- Closes the 6 mL sample reservoir of a single-use centrifuge filter; opened and closed by gloved fingers.
- Reservoir neck, measured down from its rim: right-hand two-start thread, 18.8 mm across, 2 mm pitch, from 0.8 to 8.3 mm. The neck below is 16.9 mm across.
- Reservoir mouth: 15.74 mm at the rim, narrowing to 15.0 mm at 2.4 mm down, then nearly straight. The neck has its own air grooves, so no vent is needed here.
- The rim is the stop.
- Neighbouring units stand 24 mm apart.
- In a 25° rotor at 10,000 g, liquid presses on the outward side of the closure with up to 5 bar.
- Closing torque: 0.5 N·m at most.
- Touches protein samples, buffers and 70% ethanol at 4 to 40 °C.
- 1,000,000 a year.

Sealing by a flexible lip saves a separate gasket, and polypropylene bends easily and resists ethanol. The cap is injection moulded on an unscrewing core.

The plug lip is 0.6 mm thick where it seals and 3.6 mm long. It is 15.2 mm across at 3 mm below the ceiling, 0.2 mm tight in the 15.0 mm mouth. The mouth's flare leaves its root free to bend, and liquid pressure from inside pushes it harder against the bore. A lead-in starts it. The 1.2 mm ceiling then stops on the rim.

The bore is 18.8 mm for the thread and opens to 20.2 mm at the skirt's mouth. Outside, 22.8 mm leaves 1.2 mm between neighbours. Thirty-six flutes, 0.22 mm deep, give grip and follow the 1° draft, so they release along the draw. Twenty-four notches inside the mouth keep the cap from turning while the core unscrews. The gate's pip sits in a 0.2 mm dimple on top.

The model, in CadQuery:

```python
"""Cap, top up; heights from the skirt's mouth. The reservoir's rim meets the ceiling, at 10.8."""

from math import radians, tan
import cadquery as cq

LENGTH = 122
WALL = 1
DRAFT = 0.5
EDGE = 0.3
TUBE_LENGTH = 74
CAP_D, CAP_HEIGHT, CAP_DRAFT, CAP_ROUND = 22.8, 12, 1, 1.2
CAP_TOP = 1.2
CAP_MOUTH_D, CAP_MOUTH_DEPTH = 20.2, 2.5
NOTCHES, NOTCH_R, NOTCH_DEPTH, NOTCH_HEIGHT = 24, 0.8, 0.35, 1.2  # hold the cap while its core unscrews
FLUTES, FLUTE_R, FLUTE_DEPTH, FLUTE_START = 36, 1.3, 0.25, 1.7
DIMPLE_D, DIMPLE_DEPTH, PIP_D = 3, 0.2, 1
THREAD_D = 18.8
LIP_HEIGHT, LIP_LAND, LIP_WALL, LIP_TIGHT = 3.6, 3, 0.6, 0.2  # plug seal
CEILING = CAP_HEIGHT - CAP_TOP
BODY_D = 16.9  # 15 mL conical tube, under the thread
CAP_AT = LENGTH - CAP_HEIGHT - TUBE_LENGTH
MOUTH = CAP_AT + CEILING
THREAD_FROM = CAP_AT + CAP_MOUTH_DEPTH


def rise(run, angle=DRAFT):
    return run * tan(radians(angle))


def corner(r, z):
    return cq.selectors.NearestToPointSelector((r, z, 0))


def reservoir_r(z):
    """Outside radius of the reservoir; z counts up from a level 46.8 below its rim."""
    return BODY_D / 2 - rise(THREAD_FROM - z)


outer, mouth, thread = CAP_D / 2, CAP_MOUTH_D / 2, THREAD_D / 2
lip = reservoir_r(MOUTH - LIP_LAND) - WALL + LIP_TIGHT / 2
flute = (
    cq.Workplane("XY")
    .sphere(FLUTE_R)
    .union(cq.Workplane("XY").circle(FLUTE_R).extrude(CAP_HEIGHT))
    .rotate((0, 0, 0), (0, 1, 0), -CAP_DRAFT)
    .val()
)
half = (
    cq.Sketch()
    .polygon([
        (mouth, 0),
        (outer, 0),
        (outer - rise(CAP_HEIGHT, CAP_DRAFT), CAP_HEIGHT),
        (0, CAP_HEIGHT),
        (0, CEILING),
        # Plug lip, with a lead-in
        (lip - LIP_WALL - rise(LIP_HEIGHT, CAP_DRAFT), CEILING),
        (lip - LIP_WALL, CEILING - LIP_HEIGHT),
        (lip - LIP_TIGHT, CEILING - LIP_HEIGHT),
        (lip, CEILING - LIP_LAND),
        (lip + rise(LIP_LAND), CEILING),
        (thread, CEILING),
        (thread, CAP_MOUTH_DEPTH),
        (mouth, CAP_MOUTH_DEPTH - rise(mouth - thread, 30)),
        (mouth, 0),
    ])
    .vertices(corner(outer, CAP_HEIGHT)).fillet(CAP_ROUND).reset()
    .vertices("<Y").fillet(EDGE).reset()
    .vertices(corner(thread, CEILING)).fillet(EDGE).reset()
)
cap = cq.Workplane("XZ").placeSketch(half).revolve(360, (0, 0, 0), (0, 1, 0))
cap = cap.cut(
    cq.Workplane("XY", origin=(0, 0, FLUTE_START))
    .polarArray(outer + FLUTE_R - FLUTE_DEPTH, 180 / FLUTES, 360, FLUTES)
    .eachpoint(lambda loc: flute.moved(loc), True)
)
# Dimple round the gate's pip
cap = cap.cut(
    cq.Workplane("XY", origin=(0, 0, CAP_HEIGHT))
    .circle(DIMPLE_D / 2)
    .circle(PIP_D / 2)
    .extrude(-DIMPLE_DEPTH)
)
# Notches round the mouth
notch = cq.Solid.makeCone(NOTCH_R, NOTCH_R - rise(NOTCH_HEIGHT, CAP_DRAFT), NOTCH_HEIGHT)
cap = cap.cut(
    cq.Workplane("XY")
    .polarArray(mouth + NOTCH_DEPTH - NOTCH_R, 180 / NOTCHES, 360, NOTCHES)
    .eachpoint(lambda loc: notch.moved(loc), True)
)

result = cap
```
